- Middle step of a toy's wheel drive: takes 2.8:1 from the gear before it and passes on 3:1 to the wheel's gear. 200,000 a year.
- Turns freely on a fixed 1 mm steel pin, between bosses that end at z 2.7 and z 7.95 (mm, outward from the gearbox's middle).
- Driven by a 10-tooth pinion, 7.6 away, z 5.75 to 8.2, profile shift +0.3. The same shaft carries a larger wheel from z 8.2 outward.
- Drives a 30-tooth gear, 8.0 away, z 3 to 5.5, profile shift −0.3. Its axle has a collar 3.8 across from z 5.5 outward.
- All teeth: module 0.4, 20°.
- Load: 7.4 mN m on the 30-tooth gear when the motor stalls. About 1,900 rpm running free, both ways, greased.

The ratios fix the teeth: 28 on the driven wheel and 10 on the pinion. What remains is how to stack them in 5.25 mm. The pinion goes inward, from z 2.85 to 6, and covers the whole face of the 30-tooth gear. The wheel follows from 6 to 7.8, which leaves 0.4 mm to the larger wheel passing outside it. Its tip radius of 5.9 mm clears the axle's collar by 0.2 mm.

At stall the last mesh carries 7.4/6 = 1.2 N. On a 2.5 mm face that is 1.2/(2.5 x 0.4 x 0.2) = 6 MPa at the tooth root, little for acetal.

Both gears are moulded as one piece, so no joint between them can slip, and the mould parts at the wheel's outer face. The pinion's profile is shifted +0.3 to thicken its few teeth, the wheel's −0.3, each to suit its mate. The bore is 1.08 mm for free running, and each end has 0.15 mm of play.

The model, in CadQuery:

```python
"""Second cluster gear."""

import math
import cadquery as cq

LEAD_IN = 0.3
MODULE, PRESSURE, SHIFT, BACKLASH = 0.4, 20, 0.3, 0.08
STAGES = ((9, 27), (10, 28), (10, 30))
SPINE = 2.7
SECOND_FACE = (6, 7.8)
END_PLAY = 0.15
PIN_D = 1
RUNNING_PLAY = 0.08
GEAR_BORE = PIN_D + RUNNING_PLAY


def polar(radius, angle):
    return radius * math.cos(math.radians(angle)), radius * math.sin(math.radians(angle))


def pilot(z0, z1, d):
    """A cored hole from its mouth at z0, where it is d across, up to z1, with a lead-in."""
    deep = z1 - z0
    return (
        cq.Workplane("XZ", origin=(0, 0, z0))
        .polyline([(0, 0), (d / 2 + LEAD_IN, 0), (d / 2, LEAD_IN), (d / 2, deep), (0, deep)])
        .close()
        .revolve(360, (0, 0, 0), (0, 1, 0))
    )


def toothed(teeth, z0, z1):
    """Involute teeth, one of them on +x. Pinions are shifted outward and wheels inward, so that the few teeth of a pinion aren't undercut."""
    shift = SHIFT if teeth < 17 else -SHIFT
    pitch, pressure = MODULE * teeth / 2, math.radians(PRESSURE)
    base = pitch * math.cos(pressure)
    tip, root = pitch + MODULE * (1 + shift), pitch - MODULE * (1.25 - shift)
    involute = lambda angle: math.tan(angle) - angle
    thick = MODULE * (math.pi / 2 + 2 * shift * math.tan(pressure)) - BACKLASH / 2
    half = lambda r: math.degrees(thick / 2 / pitch + involute(pressure) - involute(math.acos(min(base / r, 1))))
    low = max(base, root)
    middle = 0.6 * low + 0.4 * tip
    gap = 360 / teeth

    outline = cq.Workplane("XY", origin=(0, 0, z0)).moveTo(*polar(root, -half(root)))
    for k in range(teeth):
        at = 360 * k / teeth
        if base > root:
            outline = outline.lineTo(*polar(base, at - half(base)))
        outline = (
            outline.threePointArc(polar(middle, at - half(middle)), polar(tip, at - half(tip)))
            .threePointArc(polar(tip, at), polar(tip, at + half(tip)))
            .threePointArc(polar(middle, at + half(middle)), polar(low, at + half(low)))
        )
        if base > root:
            outline = outline.lineTo(*polar(root, at + half(root)))
        outline = outline.threePointArc(polar(root, at + gap / 2), polar(root, at + gap - half(root)))
    return outline.close().extrude(z1 - z0)


def cluster(wheel, pinion, start, face):
    """A wheel on a pinion, free on its pin"""
    return (
        toothed(pinion, start + END_PLAY, face[0])
        .union(toothed(wheel, *face))
        .cut(pilot(start + END_PLAY, face[1], GEAR_BORE))
    )


result = cluster(STAGES[1][1], STAGES[2][0], SPINE, SECOND_FACE)
```
